Fixed on a motor shaft turning at up to 2,400 rpm, this part drives a mixer's tray round a 3.6 mm circle through a ball bearing of 17 mm bore, and balances 2.74 kg of tray and load moving on that circle. Heights count up from the shaft's shoulder: above it the shaft is 10 mm across and 13.5 mm long, with a flat 4.5 mm from its axis; the bearing lies from 8.5 to 18.5 mm and must slide freely along its seat, which takes up to 540 N sideways. Round the bearing's axis, a 52 mm holder with a 31 mm bore comes down to 7 mm, a guard of 93 mm bore surrounds everything, and its roof is at 16 mm; screw heads below reach to -1.8 mm, spills must not run down the shaft from above, and 1,000 are made a year.

Journal and counterweight are one piece of S355, milled from a laser-cut blank and zinc plated, so no joint between them can slip.

The journal is 16.98 mm across, a slide fit in the bearing, and its axis lies 1.8 mm from the shaft's. The wall round the 10 mm bore is 1.7 mm at its thinnest. The bore is blind, 14.5 mm deep, and leaves 3 mm closed above it against spills.

The balance needs 2,740 g x 1.8 mm = 4,930 g mm. A half disc of 44.5 mm radius and 14 mm height keeps 2 mm from the guard and its roof. A 55 mm pocket down to a 5 mm web clears the holder by 1.5 mm at the side and 2 mm below. What remains weighs about 258 g with its centre 19.4 mm from the shaft, or 5,010 g mm; hub and journal take back some 120.

A 26 mm hub, 7 mm high, stays 1.5 mm below the bearing and takes an M4 set screw onto the shaft's flat.

The part in build123d (millimetres):

```python
"""Eccentric. Built round the journal; the shaft's blind bore and the counterweight lie toward -y."""

from build123d import *

BOTTOM = (Align.CENTER, Align.CENTER, Align.MIN)
FOOT_H = 10
BASE_T = 12
BASE_Z = FOOT_H + BASE_T
HEIGHT = 87
SHEET = 2
DECK_Z = BASE_Z + HEIGHT
NOSE_Z = DECK_Z - SHEET
THROW = 1.8  # half the orbit
SHAFT_STEP = 6.5
SHAFT_D = 10
BEARING_BORE = 17
JOURNAL_D = BEARING_BORE - 0.02
TRAY_Z, WEIGHT_Z = DECK_Z + 23, NOSE_Z + SHAFT_STEP
WEIGHT_R, WEIGHT_H, WEIGHT_POCKET, WEIGHT_WEB = 44.5, 14, 55, 5
HUB_R = 13
HUB_H = 7
SET_SCREW_Z = 3.5
BORE_DEPTH = 14.5
JOURNAL_TOP = TRAY_Z - WEIGHT_Z - 1

with BuildPart() as eccentric:
    with BuildSketch() as weight:
        Circle(WEIGHT_R)
        Rectangle(2 * WEIGHT_R, WEIGHT_R, align=(Align.CENTER, Align.MIN), mode=Mode.SUBTRACT)
        Circle(HUB_R)
        fillet(weight.vertices().filter_by_position(Axis.Y, -0.1, 0.1).filter_by(lambda v: abs(v.X) > HUB_R + 1), 3)
        fillet(weight.vertices().filter_by(lambda v: abs(abs(v.X) - HUB_R) + abs(v.Y) < 0.1), 6)
    extrude(amount=WEIGHT_H)
    with Locations((0, 0, WEIGHT_WEB)):
        Cylinder(WEIGHT_POCKET / 2, WEIGHT_H, align=BOTTOM, mode=Mode.SUBTRACT)
    Cylinder(HUB_R, HUB_H, align=BOTTOM)
    Cylinder(JOURNAL_D / 2, JOURNAL_TOP, align=BOTTOM)
    chamfer(eccentric.edges().sort_by(Axis.Z)[-1], 0.5)
    with Locations((0, -THROW)):
        Cylinder(SHAFT_D / 2, BORE_DEPTH, align=BOTTOM, mode=Mode.SUBTRACT)
    with Locations(Location((0, 0, SET_SCREW_Z), (-90, 0, 0))):
        Cylinder(2, HUB_R + 1, align=BOTTOM, mode=Mode.SUBTRACT)

result = eccentric.part
```
